Users of a pool-floor vacuum set its tail wheel by hand to straight ahead or 12° to either side, and this part holds the wheel there, under up to 30 N when the machine is put down full of water. With the steering axis as x = y = 0 and the floor as z = 0, the wheel is Ø40 × 14 at z = 20, with Ø9 stub axles 39 mm over their ends and shoulders 23.4 mm apart; the hull offers a Ø46 well with its roof at z = 45.5, a Ø7.4 hole through a boss that ends at z = 53.85, three dimples Ø2.7 × 0.7 at radius 17 in front, and behind, at the same radius, a curved slot 3.3 wide and 1.7 deep that ends the turn at ±12°. A Ø9 washer may bear on top of the boss. Yearly need: 60,000, in chlorinated water.

Setting by hand needs a click and two end stops, and one ABS moulding can hold them all. A Ø41 crown bears on the well's roof and takes the wheel's load. Its Ø7 kingpin ends at z = 54, 0.15 mm above the boss, so a washer screwed to it keeps the fork in without clamping it.

Two cheeks, 24 mm apart and 3.4 mm thick at the crown, thin to 2.9 mm at the axle. They have Ø9.3 bearings with 8.7 mm throats, into which the wheel snaps from below. At 15 N a cheek the bearing pressure is 15 / (9 × 2.9) = 0.6 MPa.

The detent is a tongue cut from the crown, 5 mm wide and 1.5 mm thick, with its pip 11.5 mm from the root. With the crown against the roof it is deflected by 0.7 mm and strains 3 × 1.5 × 0.7 / (2 × 11.5²) = 1.2%, which ABS stands for the moment of a click. A Ø3 peg opposite runs in the slot. One slide forms the bearings.

CAD program (CadQuery, mm):

```python
"""Steering fork."""

import math
import cadquery as cq

DRAFT = 1
END_PLAY = 0.15  # at each end of a moulded pivot
PILOT = 2.3
WHEEL_D = 40
AXLE_D = 9
AXLE_THROAT = 8.7
FORK_GAP = 24
FORK_FOOT = 13
WELL_R = 23
WELL_ROOF = 45.5
KINGPIN_D = 7
KINGPIN_TOP = 54
DETENT_R = 17


def tan(degrees):
    return math.tan(math.radians(degrees))


def axle_slot(x):
    """A bearing for a wheel's stub, which snaps in from below through a throat."""
    throat = [(AXLE_D / 2 + 2, 8), (AXLE_THROAT / 2, WHEEL_D / 2 - 3), (AXLE_THROAT / 2, WHEEL_D / 2)]
    throat += [(-y, z) for y, z in reversed(throat)]
    bore = cq.Workplane("YZ").center(0, WHEEL_D / 2).circle(AXLE_D / 2 + 0.15).extrude(x, both=True)
    return bore.union(cq.Workplane("YZ").polyline(throat).close().extrude(x, both=True))


# Carries the tail wheel, and clicks into three positions
gap, outer, top, under = FORK_GAP / 2, FORK_GAP / 2 + 3.4, WELL_ROOF - END_PLAY, WELL_ROOF - 3

# Disc and kingpin, with the pilot hole down the middle
disc_r, pin_r, pilot_depth = WELL_R - 2.5, KINGPIN_D / 2, 9.6
fork = (
    cq.Workplane("XZ")
    .polyline([
        (0, under),
        (disc_r - (top - under) * tan(DRAFT), under),
        (disc_r, top),
        (pin_r, top),
        (pin_r - (KINGPIN_TOP - top) * tan(0.5), KINGPIN_TOP),
        (PILOT / 2, KINGPIN_TOP),
        (PILOT / 2 - pilot_depth * tan(0.5), KINGPIN_TOP - pilot_depth),
        (0, KINGPIN_TOP - pilot_depth),
    ])
    .close()
    .revolve(360, (0, 0), (0, 1))
)

# Legs, thinning downward
lean, drop = tan(0.6), (under - FORK_FOOT) * tan(0.6)
leg_section = (
    cq.Workplane("XZ")
    .polyline([
        (gap + drop, FORK_FOOT),
        (outer - drop, FORK_FOOT),
        (outer + lean, under + 1),
        (gap - lean, under + 1),
    ])
    .close()
    .extrude(15, both=True)
)
leg = (
    cq.Workplane("YZ")
    .polyline([(8.5, FORK_FOOT), (12, under + 1), (-12, under + 1), (-8.5, FORK_FOOT)])
    .close()
    .extrude(outer + 1)
    .edges("|X and <Z")
    .fillet(2)
    .intersect(leg_section)
)
fork = fork.union(leg).union(leg.mirror("YZ")).cut(axle_slot(outer + 1))

# The detent's spring tongue with its pip, and the peg that limits the turn
slits = cq.Workplane("XY", origin=(0, -13, under)).pushPoints([(-3.2, 0), (3.2, 0)]).rect(1.4, 16).extrude(top - under)
below = cq.Workplane("XY", origin=(0, -13.5, under)).rect(6, 16).extrude(top - 1.7 - under)
above = cq.Workplane("XY", origin=(0, -13.5, top - 0.2)).rect(6, 17).extrude(0.2)
fork = fork.cut(slits).cut(below).cut(above)

pip_h = WELL_ROOF + 0.55 - (top - 0.2)
pip = cq.Workplane(obj=cq.Solid.makeCone(1.6, 1.6 - pip_h * tan(45), pip_h, cq.Vector(0, -DETENT_R, top - 0.2)))
peg = cq.Workplane("XY", origin=(0, DETENT_R, top)).circle(1.5).extrude(WELL_ROOF + 1.4 - top)

result = fork.union(pip).union(peg)
```
